Under the carousel of a plate handler lies a belt drive. It needs a cover that also holds a waste cup.

- Datum: carousel axis, x right, y rear; heights from the bench.
- Six M4 posts, tops at 95 mm: (-200,-200), (150,-210), (-260,100), (-100,290), (210,290), (270,-60).
- A 112 mm hub turns through the cover. It carries a 618 mm disc, underside at 100 mm.
- Three felt pads, 4 mm thick, stand on the cover at radius 90; the disc squeezes them by 0.5 mm.
- Cup: 50 mm spigot at (277,204).
- Motor shaft below: top at 94 mm, at (0,139.7).
- Base plate: top at 35 mm, front edge at y = -234.5. Hide the drive in front of it.
- Edge trim, 44 mm high, outer face through (-127,315), (-306,136), (-306,-136), (-206,-236).
- Neighbouring covers: x from 312; y from 320; triangle (204,-236), (311,-236), (311,-127).
- Ethanol wiping; 60 a year, no moulds.

The cover is one level surface, with walls only where no neighbour closes the side. I fold it from 1.5 mm aluminium 5052-H32, laser cut first.

On the 95 mm posts its top lies at 96.5 mm. That leaves 3.5 mm under the disc, which squeezes the 4 mm pads by the 0.5 mm asked if the sheet stays flat. On the six posts alone it wouldn't: reckoned as a round plate resting on a 560 mm circle, about where those posts stand, it would sag some 0.6 mm at the pads by its own weight, and they would hardly touch the disc. So it has three more 4.5 mm holes, at (95,55), (-95,55) and (0,-110), each 20 mm outward of a pad, and three more M4 posts, 60 mm high, hold it up there. I ask the base plate's designer for a tapped M4 hole under each. M4 button heads, 2.2 mm high, pass 1.3 mm below the disc.

Five edges have flanges. Those round the front reach down to 31 mm, 4 mm below the base plate's top, and so hide the drive. Those at the left and left rear end at 44.5 mm, 0.5 mm above the trim. The front left flange steps from one depth to the other where the trim ends. The front stands 5 mm outside the disc's rim.

A 117 mm hole leaves 2.5 mm round the hub, and a 50.6 mm hole takes the cup.

The tightest gap to a moving part is the 1 mm above the motor shaft. The sheet's sag there, about 0.5 mm by the same sum without the three added posts and less with them, has to be measured on the first one.

The part in CadQuery (millimetres):

```python
"""Carousel housing. x and y run from the carousel's axis; z = 0 is the cover's top, 96.5 mm above the bench."""

import math
import cadquery as cq

CLEAR = {2: 2.4, 3: 3.4, 4: 4.5, 5: 5.5, 6: 6.6}  # clearance holes; a tapped hole has the screw's size

FOOT_H = 25
BASE_T = 10
SHEET = 1.5
SHORT_POST = 60
BASE = FOOT_H + BASE_T
DECK = BASE + SHORT_POST + SHEET
BAND_TOP = 44
LEFT = -306
FRONT = -236
NOSE = -314
DIAGONAL = 442
DECK_X = 312
CORNER_X = 204
BOX_Y = 320
PLINTH_X = -127
LEFT_EDGE = [(PLINTH_X, DIAGONAL + PLINTH_X), (LEFT, DIAGONAL + LEFT), (LEFT, -DIAGONAL - LEFT), (-DIAGONAL - FRONT, FRONT)]
HOUSING_POSTS = [(-200, -200), (150, -210), (-260, 100), (-100, 290), (210, 290), (270, -60)]
PAD_POSTS = [(95, 55), (-95, 55), (0, -110)]  # each 20 outward of a felt pad, to keep the sheet from sagging there
CUP = (277, 204)
CUP_SPIGOT = 50
HUB_HOLE = 117


def pan(outline, drops, t=SHEET):
    """Sheet with its outer face on z = 0 and a flange of that drop folded down from each edge; the outline runs anticlockwise."""
    corners = [cq.Vector(*p) for p in outline]
    along = [(b - a).normalized() for a, b in zip(corners, corners[1:] + corners[:1])]
    inset = [2 * t * bool(drop) for drop in drops]
    flat = [p + (along[k] * inset[k - 1] - along[k - 1] * inset[k]) * (1 / along[k - 1].cross(along[k]).z) for k, p in enumerate(corners)]
    lap = [(t * math.tan(along[k - 1].getAngle(along[k]) / 2) - 0.15) * bool(drops[k - 1] and drops[k]) for k in range(len(drops))]
    s = math.sqrt(0.5)

    part = cq.Workplane("XY").polyline([(p.x, p.y) for p in flat]).close().extrude(-t)
    for k, drop in enumerate(drops):
        if drop:
            nxt = (k + 1) % len(drops)
            length = (flat[nxt] - flat[k]).Length
            edge = cq.Plane(origin=flat[k], xDir=along[k].cross(cq.Vector(0, 0, 1)), normal=along[k] * -1)
            bend = (
                cq.Workplane(edge)
                .moveTo(0, 0)
                .threePointArc((2 * t * s, 2 * t * (s - 1)), (2 * t, -2 * t))
                .lineTo(2 * t, -drop)
                .lineTo(t, -drop)
                .lineTo(t, -2 * t)
                .threePointArc((t * s, t * (s - 2)), (0, -t))
                .close()
                .extrude(-length)
            )
            flange = (
                cq.Workplane(edge)
                .workplane(offset=lap[k])
                .moveTo(t, -drop)
                .rect(t, drop - 2 * t - 0.5, centered=False)
                .extrude(-(length + lap[k] + lap[nxt]))
            )
            part = part.union(bend).union(flange)
    return part


deep, shallow, x, y = DECK - 31, DECK - BAND_TOP - 0.5, DIAGONAL + NOSE, BOX_Y - 1.5
outline = [(-x, NOSE), (x, NOSE), (CORNER_X - 2, CORNER_X - 2 - DIAGONAL), (CORNER_X - 6, CORNER_X + 2 - DIAGONAL), (DECK_X - 1, DECK_X + 7 - DIAGONAL),
           (DECK_X - 1, y), (y - DIAGONAL, y), *LEFT_EDGE[1:3]]

# the skirt steps up over the band
step = (
    cq.Workplane(cq.Plane(origin=(*LEFT_EDGE[3], -deep), xDir=(-1, 1, 0), normal=(0, 0, 1)))
    .moveTo(-1, -5)
    .rect(151, 10, centered=False)
    .extrude(deep - shallow)
)

result = (
    pan(outline, [deep, deep, 0, 0, 0, 0, shallow, shallow, deep])
    .pushPoints(HOUSING_POSTS + PAD_POSTS)
    .hole(CLEAR[4], SHEET)
    .pushPoints([(0, 0)])
    .hole(HUB_HOLE, SHEET)
    .pushPoints([CUP])
    .hole(CUP_SPIGOT + 0.6, SHEET)
    .cut(step)
)
```
